A ball nut drives the knee of an exoskeleton through a pair of these, one on each side of the nut. Each joins an 8 mm trunnion on the nut's carrier to an 8 mm hardened pin on a rocker; the two axes are parallel and 91 mm apart.

The nut pushes and pulls with up to 2.7 kN along its own line. The part leans 11 to 31° from that line as the knee moves, and swings on both pins at every step. There will be no regreasing.

Measured from the drive's middle plane, the free space runs from 11.2 to 15 mm. No hub or frame lies in the straight line between the pins. We need 100 a year.

Leaning 31°, the pair carries 2.7 / cos 31° = 3.15 kN, or 1.6 kN each. The space is 3.8 mm wide, so a flat 3 mm link fits with play on both sides. Nothing stands in its way, and it can be straight.

The shank is 10 mm wide: 1,600 / 30 = 53 MPa. Buckling in the thin direction comes at about 5.5 kN, 3.5 times the load. The eyes are 15 mm across round 10 mm holes, which leaves 15 mm² and 107 MPa.

The holes take PTFE-lined bushes, 8 × 10 × 3 mm, which run dry. Their pressure is 1,600 / 24 = 67 MPa.

The outline is cut by laser from 450 HB wear plate, which comes hard and needs no heat treatment. Both eyes are then drilled and reamed in one jig, which sets the 91 mm. Nickel plating keeps off rust.

The model, in OpenSCAD:

```openscad
// Knee push rod. The origin is the centre of one eye, halfway through the thickness; in the drive it lies 13 mm from the middle plane.

$fn = 96;

LINK_T = 3;
EYE_R = 7.5;
BUSH_D = 10;
PUSH_ROD = 91;
ROD_W = 10;

linear_extrude(LINK_T, center = true)
    difference() {
        union() {
            translate([0, -ROD_W / 2])
                square([PUSH_ROD, ROD_W]);
            for (x = [0, PUSH_ROD])
                translate([x, 0])
                    circle(EYE_R);
        }
        for (x = [0, PUSH_ROD])
            translate([x, 0])
                circle(d = BUSH_D);
    }
```
